We need the upper half of a touch bumper for a robot vacuum cleaner. Datum: floor under the centre, x forward, z up. It continues the body's circle, radius 170, over the front half and up to z 84.5; the rear body ends at x −7.

It floats as one with a lower half, whose posts end at z 62 at (139, ±70.8) and (27.3, ±154.6). ST2.2 screws stand 7.5 mm out of them. Between the halves sits a dark pane, 2.1 thick, z 33 to 65, from x 16 forward. The inner 1.2 mm of its top edge is rebated 2 mm high.

Behind lies the housing: wall radius 163, ledge at z 81.9, and inside that a cover of radius 147 with its top at z 82. The front posts pass the ledge in slots 7.4 wide, which reach 3.2 ahead of their axes and 7.2 behind; the rear ones stand in notches that are open to the outside. The bumper slides back 4 mm or rocks 1.4 degrees about the front post far from the knock, and must rub on none of them. Ribs at y ±36 and ±90 then stop the slide with 100 N; one on each flank, at 69 degrees from x and out to radius 164, stops the rocking. Two switch levers lie behind the front posts' axes at z 67 to 70. Volume: 60,000 a year.

The part is a long visible band with posts, so it is moulded in ABS. Its wall is 2.1 mm, the same as the pane's, so the two lie flush. The band covers z 65 to 84.5. Ahead of x 3.5 two short ends run down to z 16.5 and frame the pane. That leaves 10.5 mm to the rear body, more than the 4 mm of travel and the 5.9 mm by which an end goes back as the bumper rocks.

The top turns inward to radius 149.5 and hides the gap above the housing. Its underside is at z 82.2, 0.3 mm above the ledge. But nothing else carries the floating bumper, so with a plain underside it sinks by that 0.3 mm and rubs all along the ledge. Four glide pads therefore stand under the top, 3 mm across and 0.3 mm high, at radius 155 and ±15 and ±60 degrees from x: they bear on the ledge and keep the rest clear of ledge and cover. The pads themselves still rub on the ledge, which the brief forbids. A floating bumper must rest on something, so no shape of this part meets that need. The lead engineer has to choose: ask the buyer to allow these four spots, or have the bumper hung in another way. Until then the need is missed.

Four posts, 5.6 mm at the root, come down to z 62 and take screws from the lower half. The front pair also works the switch levers. A tongue 2 mm high fills the pane's rebate and gives the glue a lap. The plain inner wall meets the four ribs, about 25 N each if they share the load. Slides form the upright ends, which show.

CAD program (FreeCAD, mm):

```python
"""Bumper."""

import math
import FreeCAD as App
import Part
from FreeCAD import Vector


def polar(r, angle, about=(0, 0)):
    return about[0] + r * math.cos(math.radians(angle)), about[1] + r * math.sin(math.radians(angle))


def pair(*points):
    """Each point on the left, then on the right."""
    return [(x, side * y) for x, y in points for side in (1, -1)]


DRAFT = 0.6
SMALL_PILOT = 1.75
BODY_R = 170
RIM_Z = 84.5
RIM_R = 154
BUMPER_END = 3.5
LEDGE_Z = 81.9
BUMPER_Z = 16.5
FLANGE_R = 149.5
PANE_X = 16
PANE_Z1 = 65
PANE_LAP = 2
BUMPER_POST_R = (156, 157)
BUMPER_POST_ANGLES = (27, 80)
BUMPER_POSTS = pair(*map(polar, BUMPER_POST_R, BUMPER_POST_ANGLES))
GLIDE_PADS = pair(*[polar(155, a) for a in (15, 60)])  # they carry the bumper on the ledge
JOINT_Z = 62  # where the posts from below meet the bosses from above


def plan(points, y=0):
    """An upright face through points (x, z) or (x, z, corner radius)."""
    corners = [Vector(p[0], y, p[1]) for p in points]
    bends = []
    for i, p in enumerate(points):
        corner = corners[i]
        if len(p) < 3:
            bends.append([corner])
            continue
        radius = p[2]
        back = (corners[i - 1] - corner).normalize()
        ahead = (corners[(i + 1) % len(corners)] - corner).normalize()
        half = back.getAngle(ahead) / 2
        reach = radius / math.tan(half)
        middle = corner + (back + ahead).normalize() * (radius / math.sin(half) - radius)
        bends.append([corner + back * reach, middle, corner + ahead * reach])
    edges = []
    for i, bend in enumerate(bends):
        if len(bend) == 3:
            edges.append(Part.Arc(*bend).toShape())
        edges.append(Part.LineSegment(bend[-1], bends[(i + 1) % len(bends)][0]).toShape())
    return Part.Face(Part.Wire(edges))


def post(at, d, z0, z1, angle=DRAFT):
    high = abs(z1 - z0)
    return Part.makeCone(d / 2, d / 2 - high * math.tan(math.radians(angle)), high, Vector(*at, z0), Vector(0, 0, z1 - z0))


def turned(profile, at=(0, 0), sweep=360):
    """A profile (r, z) revolved about an upright axis, evenly to both sides of +x."""
    solid = plan(profile).revolve(Vector(0, 0, 0), Vector(0, 0, 1), sweep)
    solid.rotate(Vector(0, 0, 0), Vector(0, 0, 1), -sweep / 2)
    solid.translate(Vector(*at, 0))
    return solid


def along_y(profile, y0, y1):
    """A profile (x, z) drawn through from y0 to y1."""
    return plan(profile, y0).extrude(Vector(0, y1 - y0, 0))


def pilot(at, d, z0, z1):
    """A cored hole for a thread-forming screw, with a lead-in at z0."""
    way = math.copysign(0.3, z1 - z0)
    return turned([(0, z0), (d / 2 + 0.3, z0), (d / 2, z0 + way), (d / 2 - abs(z1 - z0) / 100, z1), (0, z1)], at)


def bumper_r(z):
    return BODY_R - (z - BUMPER_Z) / 100


def pane_opening():
    return along_y([(PANE_X, 0), (200, 0), (200, PANE_Z1), (PANE_X + 0.6, PANE_Z1, 6)], -200, 200)


def bumper_ends():
    """All that lies behind the bumper's two ends, with drafted faces."""
    tilt = App.Rotation(Vector(0, 1, 0), DRAFT)
    end = Part.makeBox(20, 400, 120, Vector(-20, -200, -20))
    end.Placement = App.Placement(Vector(BUMPER_END, 0, BUMPER_Z), tilt).multiply(end.Placement)
    solids = [end]
    slant = math.degrees(math.atan2(9 - BUMPER_END, 165 - 149))
    for side in (1, -1):
        # the slanted face runs inward from (BUMPER_END, 165) through (9, 149)
        bevel = Part.makeBox(20, 60, 120, Vector(-20, -20 if side > 0 else -40, -20))
        turn = App.Rotation(Vector(0, 0, 1), side * slant)
        place = App.Placement(Vector(BUMPER_END, side * 165, BUMPER_Z), turn * tilt)
        bevel.Placement = place.multiply(bevel.Placement)
        solids.append(bevel)
    return solids


def bumper_room():
    return turned([(0, 0), (bumper_r(0) - 2.1, 0), (bumper_r(RIM_Z) - 2.1, LEDGE_Z + 0.3, 3.8), (0, LEDGE_Z + 0.3)])


def pane_lap(z0, z1, deep):
    """The inner half of the wall, where the window laps over the bumper's two parts."""
    lap = turned([(bumper_r(z0) - deep, z0), (bumper_r(z0) - 0.9, z0), (bumper_r(z1) - 0.9, z1), (bumper_r(z1) - deep, z1)], sweep=180)
    return lap.common(Part.makeBox(180 - PANE_X - 8, 360, 90, Vector(PANE_X + 8, -180, 0))).Solids[0]


under = LEDGE_Z + 0.3
bumper = turned([(FLANGE_R, BUMPER_Z), (BODY_R, BUMPER_Z), (bumper_r(RIM_Z), RIM_Z - 0.3, 6), (RIM_R, RIM_Z), (FLANGE_R, under + 0.9)], sweep=180)
for solid in bumper_ends():
    bumper = bumper.cut(solid)
bumper = bumper.cut(bumper_room()).cut(pane_opening()).removeSplitter()
bumper = bumper.multiFuse([pane_lap(PANE_Z1 - PANE_LAP, PANE_Z1, 2.1), *[post(p, 5.6, under, JOINT_Z) for p in BUMPER_POSTS], *[post(p, 3, under, LEDGE_Z) for p in GLIDE_PADS]]).removeSplitter()
for p in BUMPER_POSTS:
    bumper = bumper.cut(pilot(p, SMALL_PILOT, JOINT_Z, under - 4))

result = bumper.removeSplitter()
Part.show(result)
```
